Two satellite receivers with built-in compasses stand above a drone's cover on a pair of masts. Something must join the masts and keep both receivers pointing the same way. Datum: midway between the masts, x sideways, y rearward.

1. The masts are 9.525 mm across, at x = ±38, with an M4 thread in each top. The screws are stainless button heads, 10 mm long, with heads 7.6 mm across and 2.2 mm high.
2. A receiver sits over each mast. It is 52 mm across, weighs 35 g, and has screw ears for M3 at 30 mm each side of its centre, along x. A recess under its middle, 10 mm wide and 3 mm deep, clears a screw head.
3. Each receiver's 3 mm lead drops straight down 15 mm behind the centre line.
4. The compasses must not be disturbed.
5. Rotor wash, sun and rain.
6. 100 a year.

Heading depends on the receivers not turning on their masts. A single strip across both fixes it: each receiver has two screws in the strip, and the strip has two masts.

The strip is 3 mm phenolic laminate, which is neither magnetic nor conductive, so it leaves the compasses alone. It is routed flat, with all six holes in the same clamping, so both receivers line up without adjustment.

The mast holes are 4.5 mm at x = ±38. Their screw heads disappear into the recesses under the receivers. The ears need 3.4 mm holes at ±8 and ±68 mm. A length of 150 mm leaves 7 mm beyond the outer ones.

The width is 18 mm. It covers the mast tops fully, and its rear edge stays 4.5 mm in front of the leads, so they hang free and don't chafe.

CAD program (CadQuery, mm):

```python
"""Receiver bridge. Its underside lies on z = 0, and the brief's datum, midway between the masts, is at (0, 238) here."""

import cadquery as cq

CLEAR = {3: 3.4, 4: 4.5}  # clearance holes
SHEET = 3  # the laminate's thickness
GPS_X, GPS_Y = 38, 238
GPS_EAR = 30
BRIDGE = (150, 18)
MASTS = [(-GPS_X, GPS_Y), (GPS_X, GPS_Y)]
GPS_SCREWS = [(x + s * GPS_EAR, y) for x, y in MASTS for s in (-1, 1)]
holes = {CLEAR[4]: MASTS, CLEAR[3]: GPS_SCREWS}

plate = (
    cq.Workplane("XY")
    .center(0, GPS_Y)
    .rect(*BRIDGE)
    .extrude(SHEET)
    .edges("|Z")
    .fillet(5)
)
for d, points in holes.items():
    plate = plate.cut(cq.Workplane("XY").pushPoints(points).circle(d / 2).extrude(SHEET))

result = plate
```
